A toy quadcopter's propeller and its gear sit on opposite ends of one upright shaft, and this note covers that shaft. We need 400,000 a year.

It runs in two oil-soaked bronze bushes of 2.00 mm bore, whose outer flange faces are 13.7 mm apart. Below them a nylon gear, and above them an acetal propeller adapter, each have a blind bore of 1.76 mm, 5.5 mm deep. The shaft bottoms in both. Gear and adapter then run against the flanges with 0.3 mm of end float in all. The gear goes on first, and the shaft is pushed up through both bushes before the adapter is pressed on.

It turns at up to 5,500 rpm and carries 5 mN m and 0.5 N of lift. In a crash the propeller may take 7.2 N sideways, 12.5 mm above the upper flange. Dust and damp grass are normal.

The length follows from the neighbours: 13.7 + 0.3 + 2 x 5.5 = 25 mm. Grinding the end faces holds it, and with it the float.

The middle 14 mm is the journal, ground to 1.96 mm for 0.04 mm of play in the bushes. Stainless 420 can be hardened, so it wears well against bronze and stands damp grass.

The ends must grip plastic but also pass through the bushes. They are therefore reduced to 1.8 mm before knurling. The crests rise to about 1.95 mm, under the 2.00 mm bore, yet bite into the 1.76 mm seats. A 0.2 mm chamfer starts each end.

In a crash the upper end is the weak place: 7.2 N x 12.1 mm = 87 N mm on the knurl's roots, about 1.65 mm across, is about 200 MPa, little for hardened steel.

At this volume the blank is cut from wire and both ends are reduced in one blow, with no turning. The two ends are alike, so it can't be fitted the wrong way round.

CAD program (CadQuery, mm):

```python
"""Rotor shaft. Both ends are reduced and then knurled, so that the crests stay under the journal; they are drawn at their mean diameter"""

import cadquery as cq

TOWER_FOOT = -2.7
TOWER_TOP = 10
BUSH_BORE = 2
BUSH_FLANGE = 0.5
SHAFT_D, SHAFT_L, SHAFT_CHAMFER, SHAFT_STEP_L = BUSH_BORE - 0.04, 25, 0.2, 0.25
KNURL_D = 1.8
END_FLOAT = 0.3  # what is left when the shaft has bottomed in the gear and in the adapter
GEAR_HUB_TOP = TOWER_FOOT - BUSH_FLANGE - END_FLOAT / 2
ADAPTER_Z = TOWER_TOP + BUSH_FLANGE + END_FLOAT / 2
SHAFT_SEAT_L = (SHAFT_L - ADAPTER_Z + GEAR_HUB_TOP) / 2
KNURL_L = SHAFT_SEAT_L - SHAFT_STEP_L


def turned(profile):
    """Revolves a polygon given in the XZ plane."""
    return cq.Workplane("XZ").polyline(profile).close().revolve(360, (0, 0, 0), (0, 1, 0))


end = [(0, 0), (KNURL_D / 2 - SHAFT_CHAMFER, 0), (KNURL_D / 2, SHAFT_CHAMFER), (KNURL_D / 2, KNURL_L), (SHAFT_D / 2, SHAFT_SEAT_L)]
shaft = turned(end + [(r, SHAFT_L - z) for r, z in reversed(end)])

result = shaft
```
